An arm of a folding quadcopter is a 16 mm carbon tube that swings level about a pivot. This piece holds it open in flight and lets go by hand.

Datum: the open tube's axis is z, and the tube arrives from +x.
- The pivot is parallel to y, 32.5 mm along the tube. Its friction resists turning with 0.2 N m. The motor sits 135 mm from the pivot.
- Plates lie above and below, with faces at y = ±11. Each has two 2.5 mm holes for 2.2 mm thread-forming screws, at x = -17.4 and -8.4. The screws reach 4.9 mm past the plate.
- It must stop the arm exactly at the open position, without rattle.
- The motor's torque tries to fold the arm with 0.11 N m. A hand should need no more than 20 N at the motor.
- Thousands of cycles, dust, 0 to 40 °C.
- 8,000 a year.

A snap that works thousands of times wants acetal: springy, slippery and easy to mould.

The back is a seat that fills the 22 mm between the plates and stops the tube. Two jaws reach round it and end in rounded lips 14.2 mm apart, so the 16 mm tube spreads each by 0.9 mm. I estimate 1.6 N m at the pivot, or 1.8 N m with the pivot's friction, which is 13 N at the motor, and about 2% strain; both need testing. The lips are drawn 0.2 mm into the seated tube, so they stay sprung and it cannot rattle.

The jaws are arched and taper toward the tip to strain evenly, and they stay clear of the plates as they open. Their long lead-in guides the tube.

Pilot holes of 1.75 mm, 5.6 mm deep, take the screws. The body is 9 mm thick, with pockets cored from one face and a round notch in its back to keep the walls even. The two pilot holes at x = -17.4 break into the notch after 5.2 mm, 0.3 mm beyond the screws' tips.

The model, in build123d:

```python
"""Arm clip. The tube lies along z and snaps in from +x; the jaws' long lead-in spreads them."""

import math
from build123d import *

PLATE_GAP = 22
DRAFT = 1
TUBE_D = 16
CLIP_T = 9
CLIP_BACK, CLIP_TIP = -20.5, 9.5
CLIP_SCREWS_V = (-17.4, -8.4)
CLIP_NOTCH_V, CLIP_NOTCH_R = -17, 5.8
CLIP_THROAT, CLIP_MOUTH = 14.2, 15.6  # the tube spreads each jaw by 0.9, which takes about 1.6 N m at the pivot
LIP_R, LIP_PRELOAD = 0.4, 0.2  # the lips are drawn into the seated tube, and pull it home against the pivot's friction
JAW_ROOT, JAW_TIP_T = -6, 1
JAW_BACK = [(3.2, 9.2, 5), (-1.5, 10.2, 8), (JAW_ROOT, 9.8, 0.9)]  # arched, so that a jaw strains evenly, by about 2 %, and stays clear of the plates
CLIP_PILOT, CLIP_PILOT_DEPTH = 1.75, 5.6
CLIP_POCKET, CLIP_POCKET_R, CLIP_SKIN = [(-14, 8.4), (-11.7, 8.4), (-11, 5.4)], 0.9, 2.5  # cored from the face at z = -4.5


def flipped(points, sx=1, sy=1):
    return [(sx * x, sy * y, *rest) for x, y, *rest in points]


def with_front(half):
    """A half at +y, closed by its mirror image."""
    return half + [p for p in flipped(half, sy=-1)[::-1] if p[1]]


def rounded(corners):
    """A polygon from corners (x, y, radius)."""
    with BuildSketch() as sketch:
        Polygon(*[c[:2] for c in corners], align=None)
        for x, y, radius in corners:
            if radius:
                fillet(sketch.vertices().sort_by_distance((x, y, 0))[0], radius)
    return upward(sketch.sketch)


def window(centres, radius):
    """What a cutter of that radius leaves when it runs round the centres."""
    with BuildSketch() as sketch:
        Polygon(*centres, align=None)
        offset(amount=radius)
    return upward(sketch.sketch)


def upward(sketch):
    face = sketch.face()
    return face if face.normal_at().Z > 0 else -face


LIP_Z = CLIP_THROAT / 2 + LIP_R
LIP_V = math.sqrt((TUBE_D / 2 - LIP_PRELOAD + LIP_R) ** 2 - LIP_Z**2)


def clip_seat():
    """The tube's seat, which ends at a rounded lip on each jaw."""
    with BuildSketch() as seat:
        Circle(TUBE_D / 2)
        with Locations((LIP_V, 0)):
            Rectangle(TUBE_D, TUBE_D, align=(Align.MIN, Align.CENTER), mode=Mode.SUBTRACT)
        with Locations((LIP_V, LIP_Z), (LIP_V, -LIP_Z)):
            Circle(LIP_R, mode=Mode.SUBTRACT)
    return seat.sketch


top, throat, mouth = PLATE_GAP / 2, CLIP_THROAT / 2, CLIP_MOUTH / 2
with BuildPart() as clip:
    with BuildSketch():
        add(rounded(with_front([(LIP_V, throat, 0), (CLIP_TIP, mouth, 0.4), (CLIP_TIP, mouth + JAW_TIP_T, 0.4), *JAW_BACK,
                                (JAW_ROOT, top, 0), (CLIP_BACK, top, 0)])))
        add(clip_seat(), mode=Mode.SUBTRACT)
        with Locations((CLIP_NOTCH_V - CLIP_NOTCH_R / 2, 0)):
            SlotCenterToCenter(CLIP_NOTCH_R, 2 * CLIP_NOTCH_R, mode=Mode.SUBTRACT)
    extrude(amount=CLIP_T / 2, both=True)
    with BuildSketch(Plane.XY.offset(-CLIP_T / 2)):
        for side in (1, -1):
            add(window(flipped(CLIP_POCKET, sy=side), CLIP_POCKET_R))
    extrude(amount=CLIP_T - CLIP_SKIN, taper=DRAFT, mode=Mode.SUBTRACT)
    for seat in (Plane.XZ, Plane.XZ.reverse()):
        with BuildSketch(seat.offset(top)):
            with Locations(*[(v, 0) for v in CLIP_SCREWS_V]):
                Circle(CLIP_PILOT / 2)
        extrude(amount=-CLIP_PILOT_DEPTH, mode=Mode.SUBTRACT)

result = clip.part
```
